- Hangs a spray nozzle below a drone's motor and leads the liquid down to it.
- Datum: the shoulder of the fitting above, 320 mm over the ground when the drone stands.
- Both end fittings have a 16.7 mm spigot, 12 mm long, to enter the tube. Their shoulders are 21 mm wide or more.
- The nozzle's outlet is 60 mm below the lower shoulder. It should hang at least 150 mm under the datum and stay at least 120 mm off the ground.
- Liquid: fertiliser at 3 bar.
- Knocks: 50 N sideways at the outlet.
- Annual need: 400.

One tube can be both the hanger and the pipe, which saves a hose inside it. I cut stock 20 × 1.5 mm tube in 6061 to 120 mm. The outlet then hangs 180 mm below the datum and 140 mm above the ground.

The 17 mm bore leaves 0.15 mm round each spigot, a fair gap for epoxy. At 3 bar the liquid pushes each fitting out with 0.3 × 227 mm² = 68 N. Over the 630 mm² of a spigot that is only 0.1 MPa on the bond.

A 50 N knock at the outlet gives 9 N m at the top. The tube's section modulus is 375 mm³, so it bears 24 MPa. The pressure itself adds under 2 MPa.

It is sawn square and anodised inside and out, because fertiliser attacks bare aluminium. There are no holes or threads to leak.

CAD program (FreeCAD, mm):

```python
"""Drop tube. z runs up from its lower end; the brief's datum is its upper end, at z = 120."""

import FreeCAD as App
import Part
from FreeCAD import Vector

DROP_D, DROP_WALL, DROP_LONG = 20, 1.5, 120
DROP_BORE = DROP_D - 2 * DROP_WALL

d = DROP_D
bore = DROP_BORE
length = DROP_LONG

tube = Part.makeCylinder(d / 2, length)
result = tube.cut(Part.makeCylinder(bore / 2, length))

Part.show(result)
```
